- Clamps a wooden grip on a hand plane by pulling on a steel rod. Each plane has two, one in the front knob and one in the rear handle, so 40,000 are needed a year.
- Datum: the flat seat at the bottom of a hole in the wood, 11.3 mm across and 16 mm deep. A 6.5 mm bore for the rod opens in its middle.
- The rod has a 7/32-20 thread (5.56 mm, pitch 1.27) and stands 7 mm above the seat, rising up to 3 mm more as the wood shrinks and is retightened.
- Worst pull 430 N; pressure on the beech should stay under 10 MPa.
- The outer end shows, lies level with the wood and touches the palm. Users tighten it with an ordinary screwdriver.

What shows in the palm should not rust, and 40,000 small round pieces a year suit bar work. So the nut is turned from free-cutting brass.

At 11 mm across it drops into its hole with 0.3 mm of play. Between the rod's bore and the nut's chamfer it bears on about 55 mm², so 430 N presses the wood with 7.8 MPa, inside the limit.

It is 16 mm long, to finish level with the wood. The thread enters only 10 mm from below, which takes the rod's 7 mm and leaves 3 mm for retightening. The top stays closed, so the rod's end never shows. A slot 1.2 mm wide and 1.8 mm deep takes the driver. The outer rim is chamfered 0.5 mm for the hand, the inner one only 0.2 mm, to keep bearing area.

The model, in CadQuery:

```python
"""Barrel nut. Its outer end is at z = 0; the seat in the wood is at z = -16."""

import cadquery as cq

ROD_20 = (5.56, 1.27)
NUT_D, NUT_SLOT, NUT_CHAMFERS = 11, (1.2, 1.8), (0.2, 0.5)
NUT_L = 16
NUT_THREAD = 10

nut = (
    cq.Workplane("XY")
    .circle(NUT_D / 2)
    .extrude(-NUT_L)
    .faces("<Z")
    .edges()
    .chamfer(NUT_CHAMFERS[0])
    .faces(">Z")
    .edges()
    .chamfer(NUT_CHAMFERS[1])
    .faces(">Z")
    .workplane()
    .rect(2 * NUT_D, NUT_SLOT[0])
    .cutBlind(-NUT_SLOT[1])
    .faces("<Z")
    .workplane()
    .hole(ROD_20[0], NUT_THREAD)
)

result = nut
```
